We need a seal under the lid of a robot's battery compartment, 200 a year. The compartment is in the top of a cast connector box, whose milled face has a 76 x 124 mm opening with 8 mm corners. Take the centre of that opening as datum. The lid is a flat plate, 112 x 170 mm with 8 mm corners, centred on it. Four M6 screws hold it, at ±42 mm across and ±74 mm along. The robot works indoors among dust, splashes and traces of grease. Fitters lift the lid to change cells, so the seal must go back in place without glue.

Grease and splashes suggest NBR. Cut by laser from flat sheet, it needs no mould.

I let it follow the lid's outline and the opening's edge, so it covers the whole land: 18 mm wide along the sides and 23 mm at the ends. The four screws pass through it in 6.6 mm holes. They locate it as the lid goes back on, so no glue or groove is needed. Each hole keeps 7.7 mm of rubber to the outer edge and 12 mm to the opening.

The sheet is 2 mm thick. Tightened to 1.7 mm at the screws, it is squeezed by 15%, which takes up the roughness of a milled face.

The model, in CadQuery:

```python
"""Lid gasket."""

import cadquery as cq

CLEAR = {3: 3.4, 5: 5.5, 6: 6.6, 8: 9, 10: 11, 12: 13.5, 16: 17.5, 20: 22}
GASKET_T = 2
LID_SIZE = (112, 170)
BOARD_SIZE = (64, 110)


def oblong(length, width, corner):
    return cq.Workplane("XY").rect(length, width).extrude(GASKET_T).edges("|Z").fillet(corner)


LID_OPENING = (BOARD_SIZE[0] + 12, BOARD_SIZE[1] + 14, 8)
LID_SCREWS = [(i * (LID_SIZE[0] / 2 - 14), j * (LID_SIZE[1] / 2 - 11)) for i in (-1, 1) for j in (-1, 1)]

result = (
    oblong(*LID_SIZE, 8)
    .cut(oblong(*LID_OPENING))
    .cut(cq.Workplane("XY").pushPoints(LID_SCREWS).circle(CLEAR[6] / 2).extrude(GASKET_T))
)
```
